This toothed ring is the flexing member of a dry 50:1 gear. A ball bearing inside it, 63 mm across and 9.7 mm wide when round, is held oval and pushes the ring out 0.75 mm at two lobes. The lobes travel round at 500 rpm.

At the lobes it meshes with two rings side by side, each over about half its width. Both are of PBT with 30% glass and 15% PTFE. One has 102 gaps, 0.83 mm wide; the other has 100 gaps, 1.06 mm wide. Both widths are at a radius of 34.5 mm, where flanks lean 30°. The flanks go 0.45 mm deeper, and round roots take the gaps to 0.54 and 0.61 mm. The second ring must turn with our part. End stops stand 15.7 mm apart.

Peak torque is 20 N m. The life wanted is 400 hours of motion, without grease, at up to 90 °C. 3,000 are needed each year.

Two lobes at 500 rpm for 400 hours make 24 million flexings, so the material comes first. Acetal bends easily, runs dry against other plastics and moulds well. Bending a 1.6 mm rim by 0.75 mm strains it 3 × 0.75 × 0.8 / 32.3² = 0.17%, about 5 MPa before the roots' notch effect. Tooth load comes on top, and fatigue life still needs a test. So does dry wear over the 400 hours: the PTFE in the mating rings eases the rubbing, but their glass can scour acetal.

To turn with the 100-gap ring it has 100 teeth. They are 0.8 mm wide at a pitch radius of 33.75 mm, which the lobes carry out to 34.5. The roots are fully round, at about 0.45 mm radius, to spare the rim.

It is moulded round, through a diaphragm, so that no weld line crosses the rim. Mould draft would leave the bore tapered, so the bore is milled straight to 63 mm and the bearing's whole width backs the teeth. A width of 15 mm leaves 0.35 mm to each stop.

CAD program (FreeCAD, mm):

```python
"""Flexspline. Round, as it is moulded; the bearing springs it oval. With wave=WAVE it is as it sits, in mesh along x."""

import math
import FreeCAD as App
import Part
from FreeCAD import Vector

LEAD_IN = 0.4
MODULE = 0.675
FLEX_TEETH = 100
FLANK_ANGLE = 30
PITCH_R = MODULE * FLEX_TEETH / 2
WAVE = 0.75  # the cam pushes bearing and flexspline out by this; it is milled to suit each lot of rings, within 0.02
TOOTH_W, ADDENDUM, DEDENDUM = 0.8, 0.45, 0.45  # a round root lies under the dedendum
FLEX_BEARING = (48, 63, 9.7)
FLEX_BORE_R = FLEX_BEARING[1] / 2
FLEX_NEUTRAL_R, FLEX_W = 32.4, 15


def lean(height, angle):
    return height * math.tan(math.radians(angle))


def polar(radius, angle):
    return radius * math.cos(math.radians(angle)), radius * math.sin(math.radians(angle))


def tooth_place(angle, radius, z, wave):
    """Where a tooth stands on a ring that is bent oval by wave: pushed out, drawn along and tilted."""
    twice = math.radians(2 * angle)
    along = math.degrees(-wave / 2 * math.sin(twice) / FLEX_NEUTRAL_R)
    tilt = math.degrees(1.5 * wave * math.sin(twice) / FLEX_NEUTRAL_R)
    foot = App.Placement(
        Vector(*polar(FLEX_NEUTRAL_R + wave * math.cos(twice), angle + along), z),
        App.Rotation(Vector(0, 0, 1), angle + tilt),
    )
    return foot * App.Placement(Vector(radius - FLEX_NEUTRAL_R, 0, 0), App.Rotation())


def tangent_arc(start, tangent, end):
    """Arc from start to end that sets off along tangent."""
    chord = end - start
    half = chord.Length / 2
    chord.normalize()
    heading = Vector(tangent).normalize()
    cosine = heading.dot(chord)
    middle = (start + end) * 0.5 + (heading - chord * cosine) * (half / (1 + cosine))
    return Part.Arc(start, middle, end).toShape()


def toothed(count, radius, width, z, wave=0):
    """Outline of the flexspline's teeth, with straight flanks and round roots."""
    tip, foot = width / 2 - lean(ADDENDUM, FLANK_ANGLE), width / 2 + lean(DEDENDUM, FLANK_ANGLE)
    corners = [(-DEDENDUM, -foot), (ADDENDUM, -tip), (ADDENDUM, tip), (-DEDENDUM, foot)]
    places = [tooth_place(360 / count * k, radius, z, wave) for k in range(count)]
    teeth = [[place.multVec(Vector(x, y, 0)) for x, y in corners] for place in places]
    edges = []
    for (a, b, c, d), following in zip(teeth, teeth[1:] + teeth[:1]):
        edges += [Part.LineSegment(p, q).toShape() for p, q in ((a, b), (b, c), (c, d))]
        edges.append(tangent_arc(d, d - c, following[0]))
    return Part.Face(Part.Wire(edges))


def oval(radius, z, wave=WAVE):
    centre = Vector(0, 0, z)
    if wave:
        outline = Part.Ellipse(centre, radius + wave, radius - wave)
    else:
        outline = Part.Circle(centre, Vector(0, 0, 1), radius)
    return Part.Face(Part.Wire([outline.toShape()]))


wave = 0

spline = toothed(FLEX_TEETH, PITCH_R, TOOTH_W, -FLEX_W / 2, wave=wave).extrude(Vector(0, 0, FLEX_W))
bore = oval(FLEX_BORE_R, -FLEX_W / 2, wave).extrude(Vector(0, 0, FLEX_W))
spline = spline.cut(bore)  # straight, so that the bearing's whole width backs the teeth
# the bore's rims are the only closed edges
spline = spline.makeChamfer(LEAD_IN, [e for e in spline.Edges if e.isClosed()])

result = spline
Part.show(result)
```
